Ten M5 bolts at 3 kN each clamp a bench electrolyzer's layers between end plates; design the rear one, which takes the nuts on 12 mm insulating washers and may bow at most 0.1 mm under 5.3 MPa inside the bolt lines. Seen from the inner face, from its centre, the bolts' 7 mm insulating sleeves lie at (±33, 0), (±33, ±28.2) and (±14, ±39.2) mm, a 3 mm pin enters 3.5 mm at (−33, 14), and plastic port liners at (±15, ±25) hold up to 30 bar, each with a 15.56 mm press-fit body and a 19.5 mm flange, 16 mm over its horizontal flats, that seats 5 mm deep and takes 3 N m. Film 0.35 mm thick parts it from a live plate with sleeve holes, and 500 a year, at 20 to 60 °C, must keep within 89 × 115 × 12.9 mm and 300 g.

The plate must stay flat at little weight, so it is milled from aluminium 6061-T6, 11.5 mm thick. As a plain plate supported along the bolt lines, 66 × 78 mm, it bows about 0.06 mm; at 8 mm it would bow 0.17 mm. The port openings add to this, so the bow is to be measured. Steel of equal stiffness, 87 × 100 × 8 mm, weighs 0.55 kg before its holes.

Pressure pushes the liners outward, so their flanges bear on the floors of recesses cut 5 mm deep from the inside. Each recess is 20 × 16.2 mm, and its long sides stop the flats turning. The bores are reamed to 15.5 mm, which makes the liners 0.06 mm tight.

The bolt holes are 7.4 mm right through, to let the sleeves insulate the bolts. Chamfers of 1 mm at the inner mouths lead in sleeves and pin, and set the aluminium back from the live plate's holes. The pin's blind hole, 4 mm deep, leaves 0.5 mm of end play.

The model, in FreeCAD:

```python
"""Rear end plate. z runs outward from the inner face, so x is the reverse of x as seen from that face."""

import FreeCAD as App
import Part
from FreeCAD import Vector

WIDTH, HEIGHT, END_T = 87, 100, 11.5
CORNER_CUT, CORNER_R, BEVEL = 9, 4, 1
SIDE_BOLT_X, SIDE_BOLT_PITCH = 33, 28.2
END_BOLT_X, END_BOLT_Y = 14, 39.2
POCKET_R = 3.5
SLEEVE_HOLE, SLEEVE_DEPTH = 7.4, 4
MOUTH_CHAMFER = 1  # leads sleeves and pin in, and sets the aluminium back from the holes of the live plates
PIN_AT = (-SIDE_BOLT_X, 14)
PIN_HOLE = 3.4
ACTIVE_H = 34
LAND_W = 1.3
BOSS_D = 7
SEAT_W = 3.2
PORT_X, PORT_Y = 15, ACTIVE_H / 2 + LAND_W + SEAT_W + BOSS_D / 2
LINER_HOLE = 15.5
RECESS_L, RECESS_W, RECESS_DEPTH = 20, 16.2, 5  # holds the flange against pressure, and its flats against turning
SIDE_BOLTS = [(x, row * SIDE_BOLT_PITCH) for x in (-SIDE_BOLT_X, SIDE_BOLT_X) for row in (-1, 0, 1)]
END_BOLTS = [(x, y) for y in (END_BOLT_Y, -END_BOLT_Y) for x in (END_BOLT_X, -END_BOLT_X)]
BOLTS = SIDE_BOLTS + END_BOLTS
WATER, OXYGEN, HYDROGEN, DRAIN = (-PORT_X, -PORT_Y), (PORT_X, PORT_Y), (-PORT_X, PORT_Y), (PORT_X, -PORT_Y)
PORTS = [WATER, OXYGEN, HYDROGEN, DRAIN]
PIN_BEHIND = (-PIN_AT[0], PIN_AT[1])  # in a piece that faces the rear


def upright_edges(shape, height):
    return [e for e in shape.Edges if abs(e.CenterOfMass.z - height / 2) < 0.01]


def end_outline():
    x, y = WIDTH / 2, HEIGHT / 2
    corners = [
        (x, y - CORNER_CUT), (x - CORNER_CUT, y),
        (-x + CORNER_CUT, y), (-x, y - CORNER_CUT),
        (-x, -y + CORNER_CUT), (-x + CORNER_CUT, -y),
        (x - CORNER_CUT, -y), (x, -y + CORNER_CUT),
    ]
    points = [Vector(px, py, 0) for px, py in corners]
    return Part.Face(Part.makePolygon(points + points[:1]))


def end_plate(bolt_hole, pin_at):
    """What both end plates share; the inner face lies on z = 0."""
    plate = end_outline().extrude(Vector(0, 0, END_T))
    plate = plate.makeFillet(CORNER_R, upright_edges(plate, END_T))
    plate = plate.makeChamfer(BEVEL, [e for e in plate.Edges if e.CenterOfMass.z > END_T - 0.01])
    for places, hole, depth in ((BOLTS, bolt_hole, END_T), ([pin_at], PIN_HOLE, SLEEVE_DEPTH)):
        for x, y in places:
            plate = plate.cut(Part.makeCylinder(hole / 2, depth, Vector(x, y, 0)))
    mouths = [e for e in plate.Edges if len(e.Vertexes) == 1 and e.CenterOfMass.z < 0.01]
    return plate.makeChamfer(MOUTH_CHAMFER, mouths)


plate = end_plate(SLEEVE_HOLE, PIN_BEHIND)
for x, y in PORTS:
    recess = Part.makeBox(RECESS_L, RECESS_W, RECESS_DEPTH, Vector(x - RECESS_L / 2, y - RECESS_W / 2, 0))
    recess = recess.makeFillet(POCKET_R, upright_edges(recess, RECESS_DEPTH))
    plate = plate.cut(recess)
    plate = plate.cut(Part.makeCylinder(LINER_HOLE / 2, END_T, Vector(x, y, 0)))

result = plate
Part.show(result)
```
